- One sheet of the core that carries a servo motor's magnets. The core is 51 mm long.
- Shaft: 19.04 mm seat, press fit; a 3 mm wide key stands up to 10.7 mm from the axis.
- Magnets: two rows of eight, each a 36° arc with 16.25 mm inner radius and 3 mm thickness, banded outside. The sheets must place them round the core.
- The rows are turned 7.5° from each other; all sheets must be alike.
- Speed 3,500 rpm, peak torque 7.91 N m.
- Keep inertia low: the whole rotor may have 1.2 kg cm², and the magnets take 0.33 of it.
- 510,000 sheets a year.

Half a million like sheets call for a progressive die and 0.5 mm electrical steel; 102 of them make the 51 mm core.

Eight low ribs, 0.6 mm high, place the magnets. Each spans 8.7°, which leaves a 36° magnet 0.3° of play. The ribs stand 3.75° off the key notch. When half the stack is turned over they stand 3.75° off the other way, which gives the 7.5° between rows from a single sheet.

Eight 4.5 mm holes at 12.85 mm radius cut the core's inertia from about 0.39 to 0.31 kg cm². They lie within 4° of the magnets' middles, where the flux divides and the core has least to carry, and they still line up when sheets are turned over. The webs to bore and rim are at least 1.1 mm, about twice the sheet.

The bore is blanked to 19 mm in the same die and is not reamed. The die holds it within 0.01 to 0.02 mm, which is close enough for a press fit on a seat 0.04 mm larger; reaming would only add an operation and burrs that bridge the sheets.

The part in build123d (millimetres):

```python
"""Rotor lamination."""

from math import cos, radians, sin
from build123d import *

SHEET = 0.5
POLES, CORE_D, CORE_BORE, CORE_HOLE, CORE_HOLE_R = 8, 32.5, 19, 4.5, 12.85
MAGNET_ANGLE = 36
SKEW = 7.5
POLE_ANGLE, POLE_RIB_H, MAGNET_PLAY = 360 / POLES, 0.6, 0.3  # the play is in degrees
CORE_NOTCH = (3.1, 10.9)


def polar(r, angle):
    return r * cos(radians(angle)), r * sin(radians(angle))


def core_sheet(bore):
    """Ribs part the magnets. They stand half the skew off the key's notch, so the second half of the stack, turned over, gives the whole skew."""
    rib = POLE_ANGLE - MAGNET_ANGLE - MAGNET_PLAY
    with BuildSketch() as sheet:
        with PolarLocations(0, POLES, -SKEW / 2):
            Polygon((0, 0), polar(CORE_D, -rib / 2), polar(CORE_D, rib / 2), align=None)
        Circle(CORE_D / 2 + POLE_RIB_H, mode=Mode.INTERSECT)
        Circle(CORE_D / 2)
        Circle(bore / 2, mode=Mode.SUBTRACT)
        RectangleRounded(CORE_NOTCH[1], CORE_NOTCH[0], 0.2, align=(Align.MIN, Align.CENTER), mode=Mode.SUBTRACT)
        with PolarLocations(CORE_HOLE_R, POLES, POLE_ANGLE / 2):
            Circle(CORE_HOLE / 2, mode=Mode.SUBTRACT)
    return sheet.sketch


with BuildPart() as lamination:
    extrude(core_sheet(CORE_BORE), SHEET)

result = lamination.part
```
